A small floor robot rests its front on a swivelling caster. This part holds the caster's fork to the body and is the axis on which it swivels without end.

Heights are from the fork's lower face, upward:
- The fork's bore runs from 0 to 10.4 mm and narrows from 4.35 to 4.13 mm.
- The plastic body begins at 10.5 mm. Its hole is 3.94 mm across and ends at 20.6 mm, where only a 2 mm hole goes on.
- The fork needs about 0.5 mm of end play in all, set without adjustment.
- A roller passes below; 2.5 mm under the fork's face is free.
- Worst load: the drive wheels push the caster against a sill with 31 N, acting 13.5 mm below the fork's face.
- Wet floors, hair and grit; 60,000 a year.

The hole's floor can set the end play if the length is right. I make the shank 21 mm long and press it to the hole's floor. The head's face then stands 0.4 mm below the fork, which with the 0.1 mm above the fork gives the 0.5 mm asked for.

A 4 mm shank turns freely in the fork and is 0.06 mm tight in the body. At the body's face the sill load bends it with 31 × 24 = 744 N mm. Over a section modulus of 6.3 mm³ that is about 118 MPa, which 304 stainless carries, and it won't rust on wet floors.

The head is 7 mm across and 1.5 mm thick, so with the play it takes 2.0 of the 2.5 mm free. Head and tapered tip are formed in one cold-heading blow, with no metal cut away. The tip's taper leads it into the hole.

The part in CadQuery (millimetres):

```python
"""Caster stem. The head's bearing face lies on z = 0."""

import cadquery as cq

STEM_D = 4
STEM_L = 21
STEM_HEAD = (7, 1.5)

d, h = STEM_HEAD
stem = (
    cq.Workplane("XZ")
    .moveTo(0, -h)
    .lineTo(d / 2 - 0.4, -h)
    .tangentArcPoint((d / 2, -h + 0.4), relative=False)
    .lineTo(d / 2, 0)
    .lineTo(STEM_D / 2, 0)
    .lineTo(STEM_D / 2, STEM_L - 0.5)
    .lineTo(STEM_D / 2 - 0.3, STEM_L)
    .lineTo(0, STEM_L)
    .close()
    .revolve(360, (0, 0, 0), (0, 1, 0))
)

result = stem
```
